This 23 × 12 mm section of a small servo's housing lies between two covers, holds the motor and sets the gear axes; x runs from its middle, z from its lower seam, and the upper seam is at z 10.5. At x −5.1 a 12 mm motor faces up at z 9.4, with a 3.5 × 0.5 mm nose and a 1.9 mm pinion reaching z 11.1; at x −0.45 a 1.5 mm pin starts at z 9.4 and carries an 8 mm wheel from z 10.5; at x −5.95 a 2 × 1.5 mm bush ends at z 13.2 inside a gear's 4.6 mm hollow; at x 5.9 a 9 × 2.5 mm ball bearing starts at z 7.8, takes 160 N and stands over a 3.9 mm magnet holder and a sensor board topped at z 2.1, with two M1.4 screws 7.2 mm apart about x 6.1. Two rows of header pins, 4 mm to each side of the middle and from x 3.8 to 7.8, are soldered on top of that board and reach z 2.5. Four M1.4 screws on 20.6 × 9.6 mm pass through, bearing and pin must lie within 0.02 mm, and we need 10,000 a year.

Bearing and pin within 0.02 mm means cutting their seats in one clamping, so I mill the piece from 6061-T6, from both ends, and anodise it. The motor's 12.05 mm bore is wider than the body. A 3.3 mm window on each side removes the wall that would be under 0.2 mm thick, and 0.375 mm stays at the end, so the outside is finished first. A 3.52 mm seat centres the motor's nose.

The pin gets only 1.1 mm of deck, because the motor's face lies beneath it. The bush sits in a 4 mm post above the motor's pinion, which leaves 0.3 mm all round inside the gear's hollow. The bearing's floor is relieved to 7 mm diameter, so it touches the outer ring only. A 0.5 mm spigot above and two lips below locate the covers. The board screws go into blind threads in the bay's ceiling.

The model, in build123d:

```python
"""Middle body. Heights here count from the servo's bottom face: the lower seam, the brief's z 0, is at 8."""

from build123d import *

CASE_L, CASE_W, CASE_R = 23, 12, 1
LOWER_SEAM_Z, UPPER_SEAM_Z, ROOF_Z = 8, 18.5, 25.2
WINDOW_W = 3.3
CENTRES = (4.65, 5.5, 5.5, 6.35)  # centre distances of the four gear meshes, from the motor to the output
MOTOR_X = -5.1
CENTRE_X = MOTOR_X + CENTRES[0]
SECOND_X = CENTRE_X - CENTRES[1]
OUTPUT_X = CENTRE_X + CENTRES[3]
CENTRE_PIN_D = 1.5
BUSH = (1.2, 2, 1.5)  # bore, outside, length
PILOT_PLAY = 0.02
SEAT_PRESS = 0.01
LAND_D = 2.6
LAND_H = 0.1
FIRST_Z = UPPER_SEAM_Z
BORE_LEAD_IN = 0.05
BEARING = (4, 9, 2.5)
LOWER_BEARING_Z = 15.8
GLUE_PLAY = 0.05
MOTOR_D, MOTOR_FACE_Z = 12, 17.4
MOTOR_BORE_D = MOTOR_D + GLUE_PLAY
NOSE_D = 3.5
SCREW_D = 1.4
SCREW_PITCH = 0.3
SCREW_GRID = (20.6, 9.6)
SCREW_HOLE_D = 1.5
BAY_W, BAY_X0, BAY_X1, BAY_CORNER, BAY_R = 10.2, 1.4, 10.8, 2.5, 1.6  # electronics bay
BAY_X = (BAY_X0 + BAY_X1) / 2
BOARD_SEAT_Z, SENSOR_POCKET, SENSOR_POCKET_Z = 10.1, (5, 9), 14.7
TAIL_GROOVE, TAIL_GROOVE_Z = (6.2, 2.2), 11  # clears the headers' solder joints
BOARD_SCREW_SPAN = 7.2
BOARD_TAP_DEPTH = 2.8
BOARD_DRILL_DEPTH = 3.3
LIP_L = 4.4
LIP_T = 0.4
LIP_H = 0.5
LIP_X = 5.2
GEAR_BAY_W = 10.2
GEAR_BAY_X = -5.6
SPIGOT_H = 0.5
SPIGOT_PLAY = 0.015
FIRST_POCKET_D = 8.2
POST_D, POST_Z = 4, 21.1  # carries the lower bush above the motor pinion
LOWER_BUSH_Z = POST_Z + LAND_H - BUSH[2]
NOSE_SEAT_D, NOSE_SEAT_Z = NOSE_D + PILOT_PLAY, 18  # the motor's nose sets the first mesh
PINION_POCKET_D, PINION_POCKET_Z = 2.4, 19.25
CARRIER_HOLE_D = 4.4
RING_RELIEF_D, RING_RELIEF_H = 7, 0.1  # the seats' floors touch the outer rings only
LEAD_IN, SEAT_LEAD_IN, MOTOR_LEAD_IN = 0.15, 0.25, 0.1  # what the thin walls leave room for
BEARING_SEAT_D, BUSH_SEAT_D = BEARING[1] - SEAT_PRESS, BUSH[1] - SEAT_PRESS
PIN_HOLE_D = CENTRE_PIN_D - SEAT_PRESS
DECK_Z = UPPER_SEAM_Z + SPIGOT_H
HEADER_X = 5.8
HEADER_Y = 4


def level(z):
    return Plane.XY.offset(z)


def from_below(x, z):
    """A face that looks down, for holes that run upward."""
    return Plane((x, 0, z), z_dir=(0, 0, -1))


def case_outline():
    with BuildSketch() as outline:
        RectangleRounded(CASE_L, CASE_W, CASE_R)
    return outline.sketch


def bay_outline(x0=BAY_X0, x1=BAY_X1, inset=0):
    """The electronics bay from x0 to x1, its far corners cut off to leave the screw posts."""
    y, cut = BAY_W / 2, BAY_CORNER - (BAY_X1 - x1)
    with BuildSketch() as outline:
        Polygon((x0, -y), (x1 - cut, -y), (x1, cut - y), (x1, y - cut), (x1 - cut, y), (x0, y), align=None)
        fillet(outline.vertices(), BAY_R)
        if inset:
            offset(amount=-inset, mode=Mode.REPLACE)
    return outline.sketch


def lip_outline():
    with BuildSketch() as outline:
        with Locations((LIP_X, 0)):
            with GridLocations(0, BAY_W + LIP_T, 1, 2):
                Rectangle(LIP_L, LIP_T)
    return outline.sketch


def gear_bay_outline(inset=0):
    with BuildSketch() as outline:
        with Locations(((GEAR_BAY_X + OUTPUT_X) / 2, 0)):
            SlotCenterToCenter(OUTPUT_X - GEAR_BAY_X, GEAR_BAY_W - 2 * inset)
    return outline.sketch


def sensor_pocket_outline():
    with BuildSketch() as outline:
        with Locations((BAY_X, 0)):
            RectangleRounded(*SENSOR_POCKET, BAY_R)
    return outline.sketch


def tail_groove_outline(side):
    with BuildSketch() as outline:
        with Locations((HEADER_X, side * HEADER_Y)):
            SlotOverall(*TAIL_GROOVE)
    return outline.sketch


def circles(part, z, diameter):
    """The round edges of that diameter at height z."""
    return part.edges().filter_by(GeomType.CIRCLE).filter_by(lambda e: abs(e.radius - diameter / 2) < 1e-3 and abs(e.arc_center.Z - z) < 1e-3)


ON_BASE = (Align.CENTER, Align.CENTER, Align.MIN)
UNDER_TOP = (Align.CENTER, Align.CENTER, Align.MAX)
SCREW_PLACES = [(x * SCREW_GRID[0] / 2, y * SCREW_GRID[1] / 2) for x in (-1, 1) for y in (-1, 1)]
BOARD_SCREW_PLACES = [(BAY_X + x * BOARD_SCREW_SPAN / 2, 0) for x in (-1, 1)]

with BuildPart() as body:
    extrude(level(LOWER_SEAM_Z) * case_outline(), UPPER_SEAM_Z - LOWER_SEAM_Z)
    extrude(level(LOWER_SEAM_Z) * lip_outline(), -LIP_H)
    # Gear deck with its spigot, the lower bush's post and the first gear's land
    extrude(level(UPPER_SEAM_Z) * gear_bay_outline(SPIGOT_PLAY), SPIGOT_H)
    chamfer(body.edges().group_by(Axis.Z)[-1], LEAD_IN)
    with Locations((SECOND_X, 0, DECK_Z)):
        Cylinder(POST_D / 2, POST_Z - DECK_Z, align=ON_BASE)
    with Locations((CENTRE_X, 0, FIRST_Z - LAND_H)):
        Cylinder(FIRST_POCKET_D / 2, POST_Z, align=ON_BASE, mode=Mode.SUBTRACT)
        Cylinder(LAND_D / 2, LAND_H, align=ON_BASE)
    # Motor bore and its two windows
    with Locations((MOTOR_X, 0, MOTOR_FACE_Z)):
        Box(WINDOW_W, 2 * CASE_W, MOTOR_FACE_Z, align=UNDER_TOP, mode=Mode.SUBTRACT)
    with Locations(from_below(MOTOR_X, LOWER_SEAM_Z)):
        CounterSinkHole(MOTOR_BORE_D / 2, MOTOR_BORE_D / 2 + MOTOR_LEAD_IN, MOTOR_FACE_Z - LOWER_SEAM_Z, 90)
    with Locations((MOTOR_X, 0, MOTOR_FACE_Z)):  # seat of the motor's nose and room for its pinion
        Cylinder(NOSE_SEAT_D / 2, NOSE_SEAT_Z - MOTOR_FACE_Z, align=ON_BASE, mode=Mode.SUBTRACT)
        Cylinder(PINION_POCKET_D / 2, PINION_POCKET_Z - MOTOR_FACE_Z, align=ON_BASE, mode=Mode.SUBTRACT)
    chamfer(circles(body, MOTOR_FACE_Z, NOSE_SEAT_D), LEAD_IN)
    # Electronics bay; the sensor board is screwed to its ceiling
    extrude(level(BOARD_SEAT_Z) * bay_outline(), -BOARD_SEAT_Z, mode=Mode.SUBTRACT)
    extrude(level(BOARD_SEAT_Z) * sensor_pocket_outline(), SENSOR_POCKET_Z - BOARD_SEAT_Z, mode=Mode.SUBTRACT)
    for side in (-1, 1):
        extrude(level(BOARD_SEAT_Z) * tail_groove_outline(side), TAIL_GROOVE_Z - BOARD_SEAT_Z, mode=Mode.SUBTRACT)
    with Locations(*[(x, y, BOARD_SEAT_Z) for x, y in BOARD_SCREW_PLACES]):  # M1.4 blind
        Cylinder(SCREW_D / 2, BOARD_TAP_DEPTH, align=ON_BASE, mode=Mode.SUBTRACT)
        Cylinder((SCREW_D - SCREW_PITCH) / 2, BOARD_DRILL_DEPTH, align=ON_BASE, mode=Mode.SUBTRACT)
    # Seats of the lower bearing, the centre pin and the lower bush
    with Locations((OUTPUT_X, 0, DECK_Z)):
        CounterSinkHole(BEARING_SEAT_D / 2, BEARING_SEAT_D / 2 + SEAT_LEAD_IN, DECK_Z - LOWER_BEARING_Z, 90)
        Hole(RING_RELIEF_D / 2, DECK_Z - LOWER_BEARING_Z + RING_RELIEF_H)
        Hole(CARRIER_HOLE_D / 2, DECK_Z - SENSOR_POCKET_Z)
    with Locations((CENTRE_X, 0, FIRST_Z)):
        CounterSinkHole(PIN_HOLE_D / 2, PIN_HOLE_D / 2 + BORE_LEAD_IN, FIRST_Z - MOTOR_FACE_Z, 90)
    with Locations((SECOND_X, 0, POST_Z)):
        CounterSinkHole(BUSH_SEAT_D / 2, BUSH_SEAT_D / 2 + BORE_LEAD_IN, POST_Z - LOWER_BUSH_Z, 90)
    with Locations(*SCREW_PLACES):
        Cylinder(SCREW_HOLE_D / 2, ROOF_Z, align=ON_BASE, mode=Mode.SUBTRACT)

result = body.part
```
